- Carries both wheel drives of a small floor cart under its sheet-steel deck, and stiffens that deck.
- Datum: the axle's line at the cart's centre; x right, y to the rear.
- Deck underside 68.5 mm above the axle. Side skirts' inner faces at x ±208.5. Both are steel and may be joined for good.
- Each drive comes from below to a face 51.5 mm above the axle: four M4 screws at x ±133 and ±158, y ±26, and 4 mm dowels at x ±145.5, y ±26. Only the screw heads can be reached.
- Each wheel pushes up with as much as 325 N at x ±192.
- Front panel at y -49. A charging jack and a sensor hanger need the space within x ±122, from the panel to y 42.
- A cable clip needs an M4 thread at x -90, y 17; the material round it may stand in that space.
- 300 a year, indoors.

The wheels push up only 16.5 mm inside the side skirts. A member that reaches both skirts passes most of that load straight into them, so 2.5 mm S235 is enough.

I fold it as a channel, open upward, 106 mm wide and 416 mm long. The rear leg is 17 mm high and meets the deck for welding. The front lip is 13 mm high and stiffens the free edge. The leg's top corners are cut back 3 mm to clear the deck's bends.

A notch 248 mm wide, ending 47 mm behind the axle, makes way for the jack and the hanger. It starts inboard of the drives' screws, so they sit on the full width. A 20 mm tab left in the notch holds the cable clip.

The screws are driven from below, so 5.4 mm holes take clinch nuts. One dowel of each drive gets a round hole and the other a slot, so that the pair can't bind.

The part in build123d (millimetres):

```python
"""Drive beam. Channel under the deck that carries both drives. Origin: the cart's centre, 51.5 above the axle's line, on the face that the drives meet."""

from build123d import *

WIDTH = 420
DEPTH = 335
SHEET = 1.5  # the shell, which is deck and skirts; every bend's inner radius is the sheet's thickness
CLINCH = {3: (4.2, 6.3, 1.5), 4: (5.4, 7.9, 2)}  # self-clinching nuts: hole, body, height
TRACK, WHEEL_D, TYRE_GAP = 384, 90, 4  # between the wheels' middles; over the tyre; from the tyre to the front panel
AXLE_Y = SHEET + TYRE_GAP + (WHEEL_D - DEPTH) / 2
MEMBER_T, MEMBER_H, MEMBER_GAP, MEMBER_CORNER = 2.5, 17, 0.5, 3  # the corners clear the shell's bends
MEMBER_L = WIDTH - 2 * (SHEET + MEMBER_GAP)
BEAM_FRONT, BEAM_BACK, BEAM_LIP = -40, 66, 13  # from the axle; the front lip stops short of the deck
BEAM_NOTCH, NOTCH_R = (248, 47), 6  # room for the jack and the sensor bracket: its width, and its end behind the axle
CLIP_X = -103
CLIP_Y = -100
CLIP_REACH = 13
CLIP_TAB = 20
FOOT_SCREWS, FOOT_HALF = (15, 40), 26  # inward of the motor's face, and to each side
DOWEL_D = 4
DOWEL_IN = sum(FOOT_SCREWS) / 2
WHEEL_MID = 19
MOTOR_X = TRACK / 2 - WHEEL_MID
SIDES = (-1, 1)
FOOT_HOLES = [(s * FOOT_HALF, -d) for s in SIDES for d in FOOT_SCREWS]  # x and z of the drive
BEAM_NUTS = [(s * (MOTOR_X + z), x) for s in SIDES for x, z in FOOT_HOLES] + [(CLIP_X + CLIP_REACH, CLIP_Y - AXLE_Y)]


def folded(corners, t):
    """Section of a bent sheet, by the corners of its middle line."""
    with BuildSketch() as section:
        with BuildLine():
            FilletPolyline(*corners, radius=1.5 * t)
        trace(line_width=t)
    return section.sketch


def beam_holes():
    """The notch, with a tab left for the cable clip; holes for clinch nuts, and a hole and a slot for each drive's dowels."""
    span, (tab_x, tab_y) = BEAM_BACK - BEAM_FRONT, BEAM_NUTS[-1]
    with BuildSketch() as holes:
        with Locations((0, BEAM_NOTCH[1])):
            Rectangle(BEAM_NOTCH[0], span + MEMBER_H, align=(Align.CENTER, Align.MAX))
        with Locations((tab_x, tab_y - CLIP_TAB / 2)):
            Rectangle(CLIP_TAB, span, align=(Align.CENTER, Align.MIN), mode=Mode.SUBTRACT)
        fillet(holes.vertices(), NOTCH_R)
        with Locations(*BEAM_NUTS):
            Circle(CLINCH[4][0] / 2)
        for s in SIDES:
            with Locations((s * (MOTOR_X - DOWEL_IN), -FOOT_HALF)):
                Circle(DOWEL_D / 2 + 0.1)
            with Locations((s * (MOTOR_X - DOWEL_IN), FOOT_HALF)):
                SlotCenterToCenter(1, DOWEL_D + 0.2, rotation=90)
    return holes.sketch


t = MEMBER_T
front, back = BEAM_FRONT + t / 2, BEAM_BACK - t / 2
with BuildPart() as beam:
    extrude(Plane.YZ * folded([(front, BEAM_LIP), (front, t / 2), (back, t / 2), (back, MEMBER_H)], t), amount=MEMBER_L / 2, both=True)
    chamfer(beam.edges().filter_by(Axis.Y).group_by(Axis.Z)[-1], MEMBER_CORNER)
    extrude(beam_holes(), amount=MEMBER_H, mode=Mode.SUBTRACT)

result = beam.part
```
